In a silicone dispensing valve this wearing part seals against a steel head that is pulled up into it from below. The head is 9 mm across with a 45 degree cone, and above the cone is a land of 5.95 mm that must run closely in the part before the cone shuts. The closing force is 165 to 289 N, up to 100 times a minute. The part lies in a pocket 15 mm across and 6.1 mm deep, open downwards; the pocket's ceiling carries it outside an 11 mm chamber full of glue at 0.7 MPa. A floor with an 11.8 mm hole closes the pocket, and no clamping force may reach the part. Glue must not pass round its outside. A mechanic changes it from below with simple tools and should not be able to fit it wrongly. Yearly need: 1,500.

The cone sets the material. A mouth of 8.6 mm and a bore of 6 mm give a sealing ring of 29.8 mm² in projection, so 289 N makes 9.7 MPa. PTFE would creep under that; acetal holds its shape and still seals on steel. It is turned from rod.

Both ends carry the same 45 degree cone, so the seat works either way up and can be turned over when one side is worn. Between them 3.4 mm of straight bore remains for the land, with 0.05 mm of play.

At 6 mm long it has 0.1 mm to spare in its pocket and is never clamped. A central groove, 2 mm wide and 1.15 mm deep, takes a 1.5 mm O-ring and leaves it 1.2 mm to the pocket's wall. Because the mouth is smaller than the chamber, a 1.2 mm ledge stands in from the chamber's wall, and a hook can pull on it.

The model, in CadQuery:

```python
"""Seat. It fits either way up, and stands in from the chamber's wall, where a hook draws it out."""

import cadquery as cq

PLASTIC_PLAY = 0.1                           # play of turned plastics, off the outside diameter
EDGE = 0.3
RING_GROOVE_W = 2
RING_GROOVE_H = 1.2
STEM_D = 6
SEAT_D, SEAT_L, SEAT_MOUTH_D = 15, 6, 8.6    # both ends alike; trapped between the bodies, clear of their clamping force
SEAT_RING_GROOVE = (SEAT_D - 2 * RING_GROOVE_H, (SEAT_L - RING_GROOVE_W) / 2, RING_GROOVE_W)


def groove(sizes, open_to):
    """The ring that cuts a square groove, from its root to the diameter open_to."""
    root, z, width = sizes
    return cq.Workplane("XY", origin=(0, 0, z)).circle(open_to / 2).circle(root / 2).extrude(width)


seat = (
    cq.Workplane("XY")
    .circle((SEAT_D - PLASTIC_PLAY) / 2)
    .circle(STEM_D / 2)
    .extrude(SEAT_L)
    .edges(cq.selectors.RadiusNthSelector(1))
    .chamfer(EDGE)
    .edges(cq.selectors.RadiusNthSelector(0))
    .chamfer((SEAT_MOUTH_D - STEM_D) / 2)
    .cut(groove(SEAT_RING_GROOVE, SEAT_D))
)

result = seat
```
